This lever turns a drone's aileron. Datum: the hinge axis, x aft, z up.

- The push rod's ball stud has an M3 thread and stands parallel to the hinge. The centre of its ball lies 5 mm off the lever's side. Its axis must lie 24 mm straight below the hinge, the same as on the servo arm, so that both turn alike.
- The aileron is soft cedar. Its underside slopes from z = -10 at x 1.5 to z = -6.1 at x 55. The wood may be drilled from below, up to the height of the hinge axis.
- The aileron swings 20 degrees each way.
- The servo stalls at 2.5 N m, so the rod can push or pull with 104 N.
- Outdoors, in rain and sun.

Two per aircraft, 12 a year.

The rod's 104 N act about 15 mm below the wood, so 1.6 N m must get into soft cedar. Glue on the surface alone could tear fibres off, so I add two 4 mm pegs, 8 and 20 mm behind the hinge. They enter the aileron by 8 to 9 mm and stop 0.5 mm below the hinge's height.

The lever is PA12, printed from powder with its pegs on. It is 5 mm thick. The foot is 22 mm long and follows the aileron's slope. There the bending stress is 1,560 / (5 × 22² / 6) = 4 MPa, which is low for nylon. The rod pulls 7.5 mm beside the lever's middle, so it also twists the lever with 104 × 7.5 = 780 N mm. Even on a section only as wide as the eye, 9 x 5 mm, that makes 780 / (0.24 × 9 × 5²) = 14 MPa in shear, about half of what PA12 bears. The pegs stand 12 mm apart and lead this twist into the wood with 65 N each.

From the foot the sides taper to a 9 mm eye, exactly 24 mm under the hinge. Its 4 mm hole takes a hot-set M3 insert, because a thread cut in nylon would wear under a load that keeps reversing.

The part in CadQuery (millimetres):

```python
"""Aileron horn."""

import math
import cadquery as cq

GLUE = 0.1  # bond line
ROOT, TIP = (0, 300, 0.15, 0.03), (42, 190, 0.16, 0.034)
CENTRE_Y, TIP_Y = 530, 1450
SKIN, TRAILING_EDGE = 1, 2.5
SURFACE_CHORD, HINGE_GAP, SURFACE_GAP = 55, 3, 1.5
AILERON_HORN_Y = 955
ARM = 24
HORN_T, HORN_PEGS, HORN_PEG_D = 5, (8, 20), 4


def foil_points(shape, side, inset, short):
    """The upper (1) or lower (-1) line of a section, from the nose to so far short of the trailing edge."""
    nose, chord, thickness, camber = shape

    def point(u):
        s = u * u
        half = 5 * thickness * chord * (0.2969 * u - 0.126 * s - 0.3516 * s ** 2 + 0.2843 * s ** 3 - 0.1036 * s ** 4) + s * TRAILING_EDGE / 2
        mean = camber * chord * (1 - ((s - 0.4) / (0.4 if s < 0.4 else 0.6)) ** 2)
        return cq.Vector(nose + s * chord, mean + side * half)

    def inside(u):
        way = (point(u + 1e-5) - point(u - 1e-5)).normalized()
        return point(u) + cq.Vector(way.y, -way.x) * side * inset

    last = 1
    for _ in range(8):
        last *= math.sqrt((chord - short) / (inside(last).x - nose))
    return [inside(last * k / 16) for k in range(17)]


def wing_points(y, side, inset=0, short=0):
    """The same for the wing at y: straight lines run from the centre panel to the tip."""
    share = (y - CENTRE_Y) / (TIP_Y - CENTRE_Y)
    return [a + (b - a) * share for a, b in zip(foil_points(ROOT, side, inset, short), foil_points(TIP, side, inset, short))]


CUT = SURFACE_CHORD + HINGE_GAP  # the fixed skins end so far short of the trailing edge


def web_face(lines, y):
    """Where the rear web's aft face lies at y: x, the height of its middle, its depth."""
    upper, lower = (lines(y, side, SKIN + GLUE, CUT)[-1] for side in (1, -1))
    return upper.x, (upper.y + lower.y) / 2, upper.y - lower.y


def surface_section(lines, y):
    """A bevelled strip about its hinge: x aft, height."""
    hinge_z = web_face(lines, y)[1]
    upper, lower = (lines(y, side, 0, SURFACE_CHORD - SURFACE_GAP)[-1].y - hinge_z for side in (1, -1))
    edge = TRAILING_EDGE / 2
    return [(-SURFACE_GAP, -3), (SURFACE_GAP, lower), (SURFACE_CHORD, -hinge_z - edge), (SURFACE_CHORD, edge - hinge_z), (SURFACE_GAP, upper), (-SURFACE_GAP, 3)]


PEG_TOP = 0
outline = surface_section(wing_points, AILERON_HORN_Y)

(x0, z0), (x1, z1) = outline[1:3]
front, rear = HORN_PEGS[0] - 5, HORN_PEGS[1] + 5
foot = [(x, z0 + (z1 - z0) * (x - x0) / (x1 - x0)) for x in (rear, front)]

pegs = (
    cq.Workplane("XY", origin=(0, 0, PEG_TOP - 0.5))
    .pushPoints([(x, 0) for x in HORN_PEGS])
    .circle(HORN_PEG_D / 2)
    .extrude(z0)
)

result = (
    cq.Workplane("XZ")
    .polyline([*foot, (-3.5, 2 - ARM), (2.5, -3.3 - ARM), (rear, foot[0][1] - 2)])
    .close()
    .extrude(HORN_T / 2, both=True)
    .moveTo(0, -ARM)
    .circle(4.5)
    .extrude(HORN_T / 2, both=True)
    .moveTo(0, -ARM)
    .circle(2)
    .extrude(HORN_T, combine="cut", both=True)
    .union(pegs)
)
```
